This is the floor of a quadcopter's body; it lies on four 7 mm arms and carries everything inside. From the craft's centre, with y toward the tail, it meets M3 arm screws with 6 mm columns on top at (±20, ±34.5), inner arm screws whose press nuts have 4.2 mm shanks at (±12.6, ±29.3), and further columns at (±16, -82) and (±11.5, 107). Electronics sit on 30.5 mm M3 squares at y 0 and y 72, the rear one with cooling fins 2.5 mm above the plate; a capacitor is tied down at (8, 44), a 20 mm M2 square at y -56 is kept for a small board that the pilot may add, and two camera plates 2.5 mm thick stand at x ±10.75 on tabs 11 mm long centred on y -84.5. Each arm pulls up with 42 N, 163 mm outside the plate's edge. The propellers leave 65 mm of width, and 2,000 are needed a year.

The arms set the strength. Each brings 42 x 163 = 6.8 N m, held over some 28 mm of root, so the plate's edge takes roughly 290 N. I use 3 mm 7075-T6, routed from sheet and anodised.

The plate is 52 mm wide over the arm roots and narrows toward nose and tail, 208.5 mm long in all. The outer arm screws have close 3.1 mm holes, since they locate the arms; the other M3 holes are 3.2 mm. The inner screws get 4.25 mm holes for the press nuts, +0.08/0 after anodising; 4.2 mm would only equal the shanks, 0.05 mm too tight for them to enter.

The camera plates' slots are 2.75 x 11.25 mm, 0.25 mm over the tabs. A round cutter can't leave square corners, so each corner has a 1.6 mm drilled relief. A diamond window under the rear fins lets air reach them. Two 3.5 mm holes, 15 mm apart, take the capacitor's tie. An arrow-shaped window shows which end is the nose.

The part in build123d (millimetres):

```python
"""Main plate."""

import math
from build123d import *

MAIN_T = 3
CHEEK_T = 2.5
M3_CLEAR = 3.2
M3_CLOSE = 3.1
M2_CLEAR = 2.2
NOSE_COLUMN, ARM_COLUMN, TAIL_COLUMN = (16, -82), (20, 34.5), (11.5, 107)
STACK_PITCH, SMALL_PITCH = 30.5, 20  # the standard squares of flight electronics
NOSE_BAY_Y, VTX_Y = -56, 72
NUT_HOLE = 4.25  # +0.08/0 after anodising, for the press nuts' 4.2 shanks
CENTRE_HOLE = 8
RELIEF_D, TAB_PLAY = 1.6, 0.25
ARM_ANGLE = 35
ARM_SCREW_PITCH = 9
COS_ARM, SIN_ARM = math.cos(math.radians(ARM_ANGLE)), math.sin(math.radians(ARM_ANGLE))
ARM_NUT = (ARM_COLUMN[0] - ARM_SCREW_PITCH * COS_ARM, ARM_COLUMN[1] - ARM_SCREW_PITCH * SIN_ARM)
WAIST = [(26, -41, 5), (26, -28, 8), (23, -14, 30), (23, 14, 30), (26, 28, 8), (26, 41, 5)]
MAIN_HALF = [(14, -96.5, 2), (20, -85, 3), (20, -52, 12), *WAIST, (19, 54, 12), (19, 96, 20), (16, 112, 4), (6, 112, 3), (0, 106, 5)]
ARROW = [(0, -61, 0.8), (5.5, -51.5, 0.8), (0, -53, 4)]  # the window that points forward
VENT = [(0, -10, 2), (8, 0, 2), (0, 10, 2)]
MAIN_VENTS_Y = (VTX_Y,)
CAP_AT, TIE_HOLE, TIE_SPAN = (8, 44), 3.5, 15  # the capacitor's middle, and the holes for its tie
CAMERA_W = 19
CHEEK_X = (CAMERA_W + CHEEK_T) / 2
LOW_TAB = (-90, -79)


def mirrored(half):
    """A whole outline from its +x half."""
    return [*half, *[(-x, y, r) for x, y, r in reversed(half) if x]]


def pair(x, y):
    return [(x, y), (-x, y)]


def four(x, y):
    return [*pair(x, -y), *pair(x, y)]


def square(pitch, y=0):
    return [(a, y + b) for a, b in four(pitch / 2, pitch / 2)]


def outline(corners):
    """A face within straight lines, each corner rounded by its own radius."""
    with BuildSketch(mode=Mode.PRIVATE) as sketch:
        Polygon(*[c[:2] for c in corners], align=None)
        for x, y, r in corners:
            if r:
                fillet(sketch.vertices().sort_by_distance((x, y, 0))[0], r)
    face = sketch.sketch.face()
    return face if face.normal_at().Z > 0 else -face


def tab_slot(tab):
    """Middle, size and corners of the slots for a camera plate's tab."""
    width, length, y = CHEEK_T + TAB_PLAY, tab[1] - tab[0] + TAB_PLAY, sum(tab) / 2
    inset = RELIEF_D / 4
    corners = [(x + a, y + b) for x in (CHEEK_X, -CHEEK_X) for a, b in four(width / 2 - inset, length / 2 - inset)]
    return pair(CHEEK_X, y), (width, length), corners


END_COLUMNS = [*pair(*NOSE_COLUMN), *pair(*TAIL_COLUMN)]
MAIN_HOLES = {M3_CLOSE: four(*ARM_COLUMN), NUT_HOLE: four(*ARM_NUT), M3_CLEAR: [*END_COLUMNS, *square(STACK_PITCH), *square(STACK_PITCH, VTX_Y)],
              TIE_HOLE: [(CAP_AT[0], CAP_AT[1] + s * TIE_SPAN / 2) for s in (1, -1)], M2_CLEAR: square(SMALL_PITCH, NOSE_BAY_Y), RELIEF_D: tab_slot(LOW_TAB)[2]}


def drilled(holes):
    """The circles of a plate's drilled holes."""
    return [Pos(x, y) * Face(Wire.make_circle(d / 2)) for d, places in holes.items() for x, y in places]


places, size, _ = tab_slot(LOW_TAB)
with BuildPart() as plate:
    with BuildSketch():
        add(outline(mirrored(MAIN_HALF)))
        add(outline(mirrored(ARROW)), mode=Mode.SUBTRACT)
        Circle(CENTRE_HOLE / 2, mode=Mode.SUBTRACT)
        add([Pos(0, y) * outline(mirrored(VENT)) for y in MAIN_VENTS_Y], mode=Mode.SUBTRACT)
        with Locations(places):
            Rectangle(*size, mode=Mode.SUBTRACT)
        add(drilled(MAIN_HOLES), mode=Mode.SUBTRACT)
    extrude(amount=MAIN_T)

result = plate.part
```
